- Carries the front camera and its ring light between two tilting arms on an inspection robot.
- Datum: the camera's line of sight and its seating face (z = 0, forward).
- Camera: body 19 mm in diameter, reaching 26 mm behind the face, lead out of the back. Its flange and the light share four 2.2 mm thread-forming screws at x ±12, y ±12, which enter this part by 4.9 mm.
- Arms: inner faces at x ±23. Each brings two 2.2 mm screws at y 0, z −5 and −13. The arms are 18.8 and 19.8 mm high there.
- A microphone needs a small opening on top.
- Load: a 0.2 kg tool at the lens, 16 mm ahead of the face.
- 2 a year.

Two things meet here: a round camera and two flat arms 46 mm apart. A barrel of 25 mm diameter holds the camera, and two thin webs join it to the arms.

The webs are 1.8 mm thick with their front faces 17 mm apart, so they resist twisting far better than one thick web of the same mass. They are 18 mm high at the arms and arch outward above and below the barrel, to 30 mm in front and 26 mm behind. At each side a block 8 mm high joins both webs and gives the arms' screws 6 mm of plastic.

The barrel's bore is 19.6 mm, an easy fit, and 26.3 mm deep, so the camera seats on its flange. A 9 mm hole lets the lead out behind. Four bosses, 7 mm deep, take the shared screws, and a 2.5 mm hole serves the microphone.

It is printed in ABS on the front web, which keeps the seating face flat; the rear web needs supports, and so does the bore's floor, which must not sag by more than the 0.3 mm behind the camera.

The model, in OpenSCAD:

```openscad
// Camera holder. Two arched webs and the barrel that the camera sits in; z is the line of sight and y points down.

$fn = 96;

PLAY = 0.3;  // round a bought part in a printed pocket
LEAD = 0.5;  // lead-in chamfer
PILOT = 1.8;  // for thread-forming screws
ARM_IN = 23;
ARM_TIP = 9;
WEB_T = 1.8;
WEB_GAP = 17;
WEB_ARCH = [15, 13];
BARREL_R = 12.5;
BARREL_L = 31;
BAR_IN = 17;
BAR_HALF = 4;
BAR_SCREWS = [-5, -13];
CAMERA_BODY = [19, 26];
LIGHT_EAR = 2.8;
LIGHT_SCREW = 12;
LIGHT_POST = 7;
SIDES = [-1, 1];
eps = 0.01;

// A hole that enters a face at z = 0 and goes down, with a lead-in.
module hole(d, depth, lead = 0) {
    translate([0, 0, -depth])
        cylinder(d = d, h = depth + eps);
    if (lead > 0)
        translate([0, 0, -lead])
            cylinder(r1 = d / 2, r2 = d / 2 + lead + eps, h = lead + eps);
}

// Straight ends at the arms, an arc above and below.
module web(arch) {
    rise = arch - ARM_TIP;
    r = (ARM_IN * ARM_IN + rise * rise) / (2 * rise);
    translate([0, 0, -WEB_T])
        linear_extrude(WEB_T)
            intersection() {
                square([2 * ARM_IN, 2 * arch + 1], center = true);
                translate([0, arch - r]) circle(r, $fn = 360);
                translate([0, r - arch]) circle(r, $fn = 360);
            }
}

module barrel() {
    rotate_extrude()
        polygon([
            [0, 0],
            [BARREL_R, 0],
            [BARREL_R, 5 - BARREL_L],
            [BARREL_R - 1.5, 2 - BARREL_L],
            [BARREL_R - 4, -BARREL_L],
            [0, -BARREL_L]
        ]);
}

module at_light_screws() {
    for (a = SIDES, b = SIDES)
        translate([a * LIGHT_SCREW, b * LIGHT_SCREW, 0])
            children();
}

difference() {
    union() {
        web(WEB_ARCH[0]);
        translate([0, 0, -WEB_GAP]) web(WEB_ARCH[1]);
        barrel();
        for (s = SIDES)
            translate([s > 0 ? BAR_IN : -ARM_IN, -BAR_HALF, -WEB_GAP - WEB_T])
                cube([ARM_IN - BAR_IN, 2 * BAR_HALF, WEB_GAP + WEB_T]);
        at_light_screws()
            translate([0, 0, -LIGHT_POST])
                cylinder(r = LIGHT_EAR, h = LIGHT_POST);
    }
    for (s = SIDES, z = BAR_SCREWS)
        translate([s * ARM_IN, 0, z])
            rotate([0, s * 90, 0])
                hole(PILOT, ARM_IN - BAR_IN + eps);
    at_light_screws() hole(PILOT, LIGHT_POST + eps);
    hole(CAMERA_BODY[0] + 2 * PLAY, CAMERA_BODY[1] + PLAY, LEAD);
    hole(9, BARREL_L + eps);
    translate([0, -BARREL_R, -WEB_GAP + 5])
        rotate([90, 0, 0])
            hole(2.5, 4);  // for the microphone
}
```
